- Carries collimator, prism blocks and detector of an interferometer head as one unit, aligned outside the housing. 150 a year.
- Datum: head centre on the housing floor, stainless 304; x forward. Room: x to 43.5 at y 0 and to 42.5 at y 27.5, as the front wall stands 2° askew; y ±42.5, front corners bevelled 15.
- Floor threads M3 at (-12, 1), (25, -31), (23, 25), for 10 mm screws entering 3.5.
- Glass undersides at z 7. Block one: 30 mm cube centred (26, 0), prism face at x 0. Block two: 10 mm cubes at (-6, -31), (-6, -21), (-17, -31), (-17, -11). Located by their sides, bonded without strain.
- Collimator mount: sole z 5.5, front face x -2, side face y 6.5; M2.5 screws at (-6, 10.5), (-6, 32.5), entering 4.
- Detector holder: sole z 5.5, front face x -25; M2.5 at (-30, -26), (-30, -6), entering 4.
- Aperture stop: sole z 7; M2.5 at (4.5, -35), (4.5, -27), entering 3.5.
- The fibre and the collimator's 18 mm barrel, which reaches down to z 3, need the corner behind x -10, y above 10. Behind x -35 the detector's board hangs down to z 3.
- 15 to 30 °C.

The bench has the housing's own steel, 304, so both grow together. It is milled, stress-relieved and lapped, with a plate thickness of 6 mm.

Three 10 mm feet, 1 mm high, surround the M3 screws. The screws press straight through them and cannot bend the plate.

Two areas are cut 1.5 mm lower. Their shoulders place the collimator mount and the detector holder without measuring, and come from one set-up with the datum holes. Under the soles 4.5 mm of thread remains.

The glass is laid against pins in six 2 mm holes, which are pulled after the cure. It is bonded on six spots, 8 mm across and 0.2 mm deep. Steel outgrows crown glass by about 10e-6/K: at the farthest spot, 11 mm from the middle of its group, 10 K makes 1.1 µm, which a 0.2 mm layer of flexible epoxy follows.

The rear corner on the fibre's side is left out of the outline.

The model, in CadQuery:

```python
"""Bench. Carries collimator, optics and detector as one unit, which is set and tested outside the body. It is of the body's steel and grows with it. Heights count from 13.5 below the housing floor."""

import math

import cadquery as cq

CLEAR = {2: 2.4, 2.5: 2.9, 3: 3.4, 4: 4.5}
BASE_Z = 4.5  # underside of the housing's feet
FOOT_D, FOOT_H = 10, 1  # lapped feet
BEAM_GAP, BEAM_Z = 21, BASE_Z + 21
BEAM_Y = BEAM_GAP / 2
WIDTH = 95
FLOOR_Z = BASE_Z + 9
PRISM, PLATE_T, CUBE = 10, 1, 30
HALF_STEP = (PRISM + PLATE_T) / 2  # from a prism to a plate
OPTICS_Z = BEAM_Z - PRISM / 2
CUBE_X = 26
FROM_CUBE, PLATE_OFF = (CUBE + PLATE_T) / 2, (CUBE - PRISM) / 2  # the plates end flush with the cube
SPLIT_X, FEED_Y = CUBE_X - FROM_CUBE - HALF_STEP, BEAM_Y + 2 * HALF_STEP
JOIN_Y = -FROM_CUBE - HALF_STEP
DIODE_YS = [JOIN_Y + (i - 1) * PRISM for i in range(4)]
RECEIVER_X = -6
ANALYSER_X = RECEIVER_X - 2 * HALF_STEP
STOP_X = RECEIVER_X + PRISM / 2 + 1
STOP_SCREWS = [(4.5, -4), (4.5, 4)]
BENCH_Z = FLOOR_Z + FOOT_H
BENCH_OUTLINE, BENCH_R = [(-34, -41), (26, -41), (41, -26), (41, 19), (23, 37), (-10, 37), (-10, 10), (-34, 10)], 5.5
BENCH_SCREWS, SPOT_FACE = [(-12, 1), (25, -31), (23, 25)], 0.5
STEP_Z = OPTICS_Z - 1.5  # steps whose shoulders place collimator mount and detector holder
SPOT_D, BOND_T, BOND_CIRCLE = 8, 0.2, 16  # spots of flexible epoxy let the steel grow under the glass
DATUM_D = 2  # the blocks are laid against pins, which are pulled after the cure
DATUMS = [*[(CUBE_X + s * PLATE_OFF, (CUBE + DATUM_D) / 2) for s in (-1, 1)], (SPLIT_X - (PRISM + DATUM_D) / 2, 0),
          *[(x, DIODE_YS[0] - (PRISM + DATUM_D) / 2) for x in (ANALYSER_X, RECEIVER_X)], (RECEIVER_X + (PRISM + DATUM_D) / 2, DIODE_YS[1])]
MOUNT_X = -6
MOUNT_L = 8
MOUNT_W = 30
MOUNT_SCREWS, MOUNT_CORNER = [(0, -11), (0, 11)], (MOUNT_X + MOUNT_L / 2, FEED_Y - MOUNT_W / 2)
DETECTOR_X, DETECTOR_Y = -35, sum(DIODE_YS) / 4  # the face that carries the board
DETECTOR_L = 10
DETECTOR_SCREWS = [(DETECTOR_L / 2, y) for y in (-PRISM, PRISM)]


def placed(points, x, y):
    return [(x + u, y + v) for u, v in points]


def unit_screws():
    return placed(MOUNT_SCREWS, MOUNT_X, FEED_Y) + placed(DETECTOR_SCREWS, DETECTOR_X, DETECTOR_Y)


def stop_screws():
    return placed(STOP_SCREWS, STOP_X, DIODE_YS[0])


def bond_spots():
    angles = [math.radians(a) for a in (60, 180, 300)]
    under_cube = [(CUBE_X + BOND_CIRCLE / 2 * math.cos(a), BOND_CIRCLE / 2 * math.sin(a)) for a in angles]
    return [*under_cube, (RECEIVER_X, DIODE_YS[1]), *[(ANALYSER_X, y) for y in DIODE_YS[::2]]]


bench = (
    cq.Workplane("XY", origin=(0, 0, BENCH_Z))
    .polyline(BENCH_OUTLINE).close()
    .extrude(OPTICS_Z - BENCH_Z)
    .edges("|Z").fillet(BENCH_R)
    .pushPoints(BENCH_SCREWS).circle(FOOT_D / 2).extrude(-FOOT_H)
)

result = (
    bench.copyWorkplane(cq.Workplane("XY", origin=(0, 0, OPTICS_Z)))
    .pushPoints(BENCH_SCREWS).cboreHole(CLEAR[3], SPOT_D, SPOT_FACE)
    .moveTo(DETECTOR_X + DETECTOR_L - WIDTH / 2, 0).rect(WIDTH, WIDTH).cutBlind(STEP_Z - OPTICS_Z)
    .moveTo(MOUNT_CORNER[0] - WIDTH / 2, MOUNT_CORNER[1] + WIDTH / 2).rect(WIDTH, WIDTH).cutBlind(STEP_Z - OPTICS_Z)
    .pushPoints([MOUNT_CORNER]).hole(SPOT_D, OPTICS_Z - STEP_Z)
    .pushPoints(bond_spots()).hole(SPOT_D, BOND_T)
    .pushPoints(DATUMS).hole(DATUM_D)
    .pushPoints(unit_screws() + stop_screws()).hole(2.5)
)
```
